A robot's wrist tilts in a fork. One cheek holds the drive; in the other, this part holds the ball bearing that steadies the wrist.

Datum: the seat sunk in that cheek, on the tilt axis; positive is outward.
- Cheek: bore 60 mm, going 8 mm inward to the fork's gap; outside it a recess 74.6 mm across and 5 mm deep.
- Eight M3 threads on a 67 mm circle, the first at 22.5°.
- Bearing: 30 × 42 × 7 mm, from −5 to +2, pressed on the wrist's journal. Its outer ring must be free to slide; its inner ring is 34 mm across and turns.
- A shaft, 11 mm across with its spacer, comes out through the middle of the journal to a pulley, so the part must be open there. The pulley's belt runs close outside, so only screw heads may stand above the recess.

A 100 N knock on the tool, 308 mm ahead, can load the bearing with about 350 N across its axis. Yearly need: 300.

The bearing must line up with the drive in the opposite cheek, so what matters is that the seat is concentric with the pilot. Both are turned in one chucking, from 6061-T6 aluminium. The load is light: 350 N over 42 × 7 mm is 1.2 MPa.

The pilot is 59.95 mm across and goes 6 mm into the cheek, 2 mm short of the fork's gap. The flange is 74 mm across and 5 mm thick, flush with the recess, and has eight 3.4 mm holes.

The bearing's bore is 42.01 mm, a sliding fit. Its floor lies at 2.5 mm, which leaves the outer ring 0.5 mm to float, so the drive's bearing alone fixes the wrist along the axis. A lip with a 38 mm hole keeps the outer ring in and clears the inner one by 2 mm all round.

The model, in CadQuery:

```python
"""Support cap."""

import cadquery as cq

CLEAR = {3: 3.4}
SLIP = 0.05
SNUG, FLOAT = 0.01, 0.5  # interference of a bearing's pressed ring (k5) and play of its sliding one (H7); end play of a floating ring

OD, BODY, FLANGE = 74, 60, 5
PCD, COUNT, SCREW = 67, 8, 3
BEAM_SIDE = 59
CHEEK_SEAT = BEAM_SIDE - FLANGE
SUPPORT_Y, SUPPORT_LIP = -49, 38  # inner face of the support bearing, bore of its cap's lip

SUPPORT_OD, SUPPORT_W = 42, 7
SUPPORT_SEAT = (SUPPORT_OD + SNUG) / 2
SUPPORT_IN, SUPPORT_FLOOR = -SUPPORT_Y - 1 - CHEEK_SEAT, -SUPPORT_Y + SUPPORT_W + FLOAT - CHEEK_SEAT

body = cq.Workplane("XY").circle((BODY - SLIP) / 2).extrude(SUPPORT_IN)
bearing_seat = (
    cq.Workplane("XY", origin=(0, 0, SUPPORT_IN))
    .circle(SUPPORT_SEAT)
    .extrude(SUPPORT_FLOOR - SUPPORT_IN)
)

part = (
    cq.Workplane("XY")
    .circle(OD / 2)
    .extrude(FLANGE)
    .faces("<Z").edges().chamfer(0.3)
    .union(body)
    .cut(bearing_seat)
    .faces(">Z").workplane(origin=(0, 0, 0)).hole(SUPPORT_LIP)
    .faces("<Z").edges().chamfer(0.5)
    .faces(">Z").edges().chamfer(0.5)
)

# screw holes
part = (
    part.faces(">Z").workplane(origin=(0, 0, 0))
    .polarArray(PCD / 2, 180 / COUNT, 360, COUNT)
    .hole(CLEAR[SCREW], FLANGE + 1)
)

result = part
```
